At the foot of a screw-driven lifting column, one part has to do three jobs: keep a ball bearing down in its seat, give the outer tube something to be screwed to, and stop the lift at its lowest point.

Heights are from the tube's lower end. The tube is 25 mm outside with a 1.5 wall. It stands in a socket bored 25.15. The bearing, 16 x 5, lies in that socket with its top at -3; its inner ring, 8.5 across, turns and must touch nothing. An 8 mm lead screw turns through the middle. The lift's piston, 21.75 across, must land at +24. Two M4 screws come in at +19, one from the right and one from the front, through 4.2 holes in socket and tube.

If the motor drives on against the stop, it presses with up to 250 N, and the screw pulls the bearing up just as hard. Two a year.

All the working faces are round and share one axis, so this is a lathe part. I choose 6061-T6, because the two screws need threads that hold.

A flange, 24.8 across and 3 thick, fills the space between bearing and tube end, so the tube itself presses on nothing that turns. Its underside is recessed 13 across and 1 deep; of the bearing, it therefore touches only the outer ring. Above it, a 21.75 spigot enters the 22 mm bore of the tube and ends at +24, where its top is the stop.

The through bore is 10, which leaves 1 round the lead screw and a wall of 5.9. That wall carries the M4 threads at +19. When the lift jams against the stop, piston and bearing squeeze the plug from both ends and the forces largely cancel in it. Even if the two screws took all 250 N in shear, their cores would see about 16 MPa.

The part in FreeCAD (millimetres):

```python
"""Tube plug. Holds the bearing's outer ring down, takes the outer tube's screws, and ends the lift's way down."""

import FreeCAD as App
import Part
from FreeCAD import Vector

SOCKET_MOUTH = 13
BEARING_Z = 182
BEARING_W = 5
BORE_PLAY = 0.25
PLUG_FLANGE, PLUG_L, PLUG_BORE, PLUG_RECESS = 3, 24, 10, 1
PLUG_SCREW_Z = 209
OUTER_D = 25
OUTER_WALL = 1.5
OUTER_Z = BEARING_Z + BEARING_W + PLUG_FLANGE
PISTON_D = OUTER_D - 2 * OUTER_WALL - BORE_PLAY  # also the plug's spigot
UP = Vector(0, 0, 1)
RIGHT = Vector(1, 0, 0)
FRONT = Vector(0, -1, 0)


def turned(*points):
    """A body of revolution about z through (radius, z)."""
    outline = [Vector(x, 0, z) for x, z in points]
    face = Part.Face(Part.makePolygon(outline + outline[:1]))
    return face.revolve(Vector(0, 0, 0), UP, 360)


def plug_screws(d, zero=0):
    """Where the two screws through socket and outer tube meet a diameter, and their way in."""
    return [(way * (d / 2) + UP * (PLUG_SCREW_Z - zero), way * -1) for way in (RIGHT, FRONT)]


PLUG_FLANGE_D = OUTER_D - 0.2

flange, r, bore, mouth = PLUG_FLANGE_D / 2, PISTON_D / 2, PLUG_BORE / 2, SOCKET_MOUTH / 2
plug = turned(
    (mouth, -PLUG_FLANGE),
    (flange, -PLUG_FLANGE),
    (flange, 0),
    (r, 0),
    (r, PLUG_L - 0.5),
    (r - 0.5, PLUG_L),
    (bore, PLUG_L),
    (bore, PLUG_RECESS - PLUG_FLANGE),
    (mouth, PLUG_RECESS - PLUG_FLANGE),
)
for point, way in plug_screws(PLUG_FLANGE_D, OUTER_Z):
    plug = plug.cut(Part.makeCylinder(4 / 2, flange - 3, point, way))

result = plug
Part.show(result)
```
